This plate closes the top of a quadcopter's arm joint and carries its electronics; 5,000 are needed a year. From the aircraft's centre, with x aft, four arms 18 mm wide lie under it at 30° to x, with M3 screws coming up at 32 and 50 mm along each, and the two outer rear ones run on into standoffs; two more standoffs stand at (90.5, ±25), boards sit on a 30.5 mm M3 square with a fifth screw at (61.5, 0), a transmitter takes four M2 screws on a 20 mm square about x = 82, a sensor lead rises at the centre, and battery joints hang at (62, −8.5) and (62, −16.5). Side covers leave 60 mm of width, and a hard landing pushes each arm up with 108 N, 192 mm from the centre.

The landing load sets the material. Each arm levers its root, 26 mm out, against the plate's edge, 59 mm out: 108 × 166 / 33 = 543 N on that edge. I rout the plate from 2.5 mm G10, which is stiff and doesn't conduct under the boards. The edge bends about the outer screw, 9 mm further in. Across a front corner only 18.6 mm of width is left there beside the nut's hole, a section modulus of 19.4 mm³, so the stress is estimated at 543 × 9 / 19.4 = 252 MPa of about 340. That margin of 1.35 is thin, and still to be tested.

It is 149 × 59.4 mm, which leaves 0.3 mm to each cover. Eleven 4.2 mm holes take pressed-in M3 nuts: six for arm screws, four for the board stack and one for the fifth board screw. Nobody then has to hold a nut under the boards. The four standoff positions are plain 3.2 mm holes, because the standoffs bring their own threads.

A 16 mm square window passes the sensor lead, and a 9 × 16 mm one keeps the battery joints off the plate. An 18 mm hole lies under the transmitter. Window corners have a 2 mm radius, within reach of a 3 mm cutter.

The part in FreeCAD (millimetres):

```python
"""Deck plate. Clamps the arms from above and carries the boards."""

import math
import FreeCAD as App
import Part
from FreeCAD import Vector

ARM_ANGLE = 30
ARM_SCREWS = (32, 50)
M3_CLEAR = 3.2
M2_CLEAR = 2.2
CLINCH_HOLE = 4.2
PLATE_T = 2.5
PLATE_W = 59.4
DECK_X = (-52, 97)
DECK_WINDOWS = (((-8, 8), (-8, 8)), ((58, 67), (-21, -5)))  # the second bares the battery joints
STANDOFF_Y = ARM_SCREWS[1] * math.sin(math.radians(ARM_ANGLE))
STANDOFF_X = (-124, -76, ARM_SCREWS[1] * math.cos(math.radians(ARM_ANGLE)), 90.5)
STACK = 30.5  # standard board stack
ESC_SCREW = (61.5, 0)
VTX_X = 82
VTX_PITCH = 20
ARM_WAYS = (180 + ARM_ANGLE, 180 - ARM_ANGLE, ARM_ANGLE, -ARM_ANGLE)  # front left, front right, rear right, rear left


def polar(r, degrees):
    return r * math.cos(math.radians(degrees)), r * math.sin(math.radians(degrees))


def square(pitch, x=0):
    return [(x + i * pitch / 2, j * pitch / 2) for i in (-1, 1) for j in (-1, 1)]


def both(points):
    return [(x, side * y) for x, y in points for side in (-1, 1)]


def span(x, y, radius):
    """A rectangle between two x and two y, as thick as the plate."""
    box = Part.makeBox(x[1] - x[0], y[1] - y[0], PLATE_T, Vector(x[0], y[0], 0))
    corners = [e for e in box.Edges if abs(e.CenterOfMass.z - PLATE_T / 2) < 0.01]
    return box.makeFillet(radius, corners)


def holes(points, radius):
    return [Part.makeCylinder(radius, PLATE_T, Vector(x, y, 0)) for x, y in points]


INNER_SCREWS, OUTER_SCREWS = ([polar(u, way) for way in ARM_WAYS] for u in ARM_SCREWS)
STANDOFFS = both((x, STANDOFF_Y) for x in STANDOFF_X)
ARM_NUTS = INNER_SCREWS + OUTER_SCREWS[:2]
DECK_NUTS = [*ARM_NUTS, *square(STACK), ESC_SCREW]

plate = span(DECK_X, (-PLATE_W / 2, PLATE_W / 2), 5)
cuts = holes(STANDOFFS[4:], M3_CLEAR / 2)
cuts += holes(DECK_NUTS, CLINCH_HOLE / 2)
cuts += holes(square(VTX_PITCH, VTX_X), M2_CLEAR / 2)
cuts += holes([(VTX_X, 0)], 9)
cuts += [span(*window, 2) for window in DECK_WINDOWS]

result = plate.cut(cuts)
Part.show(result)
```
